We need the plate that ties a robot's column to an inspection bench. Take the column's axis as datum. The bench has M10 threads at x = ±95, y = 85 and y = -220 mm, worked by hand knobs, and a cable hole on the axis. The column's foot is a 220 mm disc, 12 mm thick. It comes with four M8 × 30 screws on a 190 mm circle at -22°, 68°, 158° and 248°, and one M6 hand knob with an 18 mm stud at 188° on the same circle.

An emergency stop tips the column with up to 190 N m in any direction; all that stands on the bench weighs 425 N. A 7 mm cable and two leads with 11 mm plugs go down the middle. Stay within 300 × 700 mm and 12 kg. 3,000 a year.

The plate has to spread a tipping moment and give the foot good threads, within 12 kg. At 250 × 600 × 25 mm, aluminium weighs 10 kg; the same plate in steel would weigh 29 kg. The outline is a plain rectangle, so it is sawn from flat bar, then drilled and tapped, with no milling of the edges.

The weakest direction is across the 250 mm width. Weight resists 425 × 0.125 = 53 N m of the 190. If the two far knobs take the rest, each pulls 137 / (2 × 0.22) = 311 N, which is little for M10.

The M8 screws pass the 12 mm foot and leave 18 mm in the plate, more than two diameters of thread in aluminium. The knobs' holes are 11 mm, so their studs pass freely into the bench. A 25 mm hole on the axis lets the leads through one after another with their plugs on. The M6 thread takes the foot's small knob.

The model, in build123d:

```python
"""Bench plate."""

from math import cos, radians, sin
from build123d import *

BASE_CABLE_ANGLE = -67
CLEAR = {2: 2.4, 3: 3.4, 4: 4.5, 5: 5.5, 6: 6.6, 8: 9, 10: 11}
BENCH_PLATE = (250, 600, 25)
BENCH_KNOBS = [(x, y) for x in (-95, 95) for y in (85, -220)]
FOOT_BOLT_R = 95
FOOT_KNOB_ANGLE = 255
BENCH_CABLE_HOLE = 25
UP = (Align.CENTER, Align.CENTER, Align.MIN)


def polar(r, angle):
    return r * cos(radians(angle)), r * sin(radians(angle))


FOOT_BOLTS = [polar(FOOT_BOLT_R, BASE_CABLE_ANGLE + 45 + 90 * k) for k in range(4)]
FOOT_KNOB = polar(FOOT_BOLT_R, BASE_CABLE_ANGLE + FOOT_KNOB_ANGLE)

with BuildPart() as part:
    Box(*BENCH_PLATE, align=UP)
    for d, places in ((CLEAR[10], BENCH_KNOBS), (8, FOOT_BOLTS), (6, [FOOT_KNOB]), (BENCH_CABLE_HOLE, [(0, 0)])):
        with Locations(*places):
            Hole(d / 2)

result = part.part
```
